- Carries a steel feed roll on a gearbox shaft, turns it, and keeps its welding voltage off the shaft.
- Shaft: 16 mm in diameter, seat 23.5 mm long from a 20 mm shoulder, with a 5 x 5 x 16 mm key standing 2 mm proud. A steel washer of 20 mm diameter closes the end.
- Roll: 20 mm wide, with a through hole of 26 x 22 mm and 8 mm corner radii. It must sit 2 mm from the shoulder.
- Torque 8 N m, 25 N m at peak, both ways.
- Arc voltage (44 V) between roll and shaft; conductive dust about.
- 100 a year.

The hub must insulate and carry torque at once, so it is milled from phenolic laminate plate and reamed. A 30 mm flange, 2 mm thick, keeps the roll off the shoulder. At the other end the hub stands 2 mm past the roll, so the washer bears on laminate only. The total length of 24 mm is 0.5 mm more than the seat, which lets the washer clamp.

The body follows the roll's hole with 0.12 mm left all round for epoxy; its flats do the driving. The keyway points along the longer side, where there is most material. Its corners are drilled out at 1 mm, from both ends, to avoid a crack, and then it is broached. The thinnest wall is 2.4 mm.

The corner holes cut into the keyway's sides, so their size decides how much the key bears on. A milled keyway would need 2 mm holes, which leave only 1.3 mm of each side. At 25 N m the key would press with about 3.0 kN on 1.3 × 16 mm, or 147 MPa. Laminate crushes at about 170 MPa along its layers, so that is too weak for repeated peaks. Holes of 1 mm leave 2.0 mm of each side: about 2.9 kN on 2.0 × 16 mm, or 91 MPa at the peak, and 29 MPa in normal use. A cutter slim enough to match them wouldn't reach through the hub, hence the broach. The peak is the figure to test, as laminate wears under repeated reversals.

The part in FreeCAD (millimetres):

```python
"""Wire roll hub. Drives its roll by its flats, and keeps the electrode's voltage from shaft, key and washer."""

import FreeCAD as App
import Part
from FreeCAD import Vector


def both(size):
    return -size, size


# WIRE_SHAFT
shaft_d, key, keyway_to = 16, 5, 10.3
ROLL_W = 20
HUB_END = 2
HUB_L, CORNER_HOLE = ROLL_W + 2 * HUB_END, 1  # drilled at the keyway's corners before it is broached; larger ones would take the sides that the key bears on
BOND_LINE = 0.12  # of epoxy round a feed roll's hub; it takes up the scatter of the broached and hardened hole

# WIRE_ROLL
length, width, radius = 26, 22, 8
flange_d = 30


def oblong(length, width, radius, span):
    """A block centred on the z axis, with its upright edges round."""
    block = Part.makeBox(length, width, span[1] - span[0], Vector(-length / 2, -width / 2, span[0]))
    upright = [e for e in block.Edges if e.BoundBox.ZLength > (span[1] - span[0]) / 2]
    return block.makeFillet(radius, upright)


def keyed_bore(span):
    depth = span[1] - span[0]
    bore = Part.makeCylinder(shaft_d / 2, depth, Vector(0, 0, span[0]))
    keyway = Part.makeBox(keyway_to, key, depth, Vector(0, -key / 2, span[0]))
    return [bore, keyway]


def keyway_corners():
    return [(keyway_to - 0.35 * CORNER_HOLE, y) for y in both(key / 2 - 0.35 * CORNER_HOLE)]


flange = Part.makeCylinder(flange_d / 2, HUB_END)
body = oblong(length - 2 * BOND_LINE, width - 2 * BOND_LINE, radius - BOND_LINE, (HUB_END, HUB_L))
hub = flange.fuse(body).removeSplitter()

for tool in keyed_bore((0, HUB_L)):
    hub = hub.cut(tool)
for x, y in keyway_corners():
    hub = hub.cut(Part.makeCylinder(CORNER_HOLE / 2, HUB_L, Vector(x, y, HUB_L), Vector(0, 0, -1)))

result = hub.removeSplitter()
Part.show(result)
```
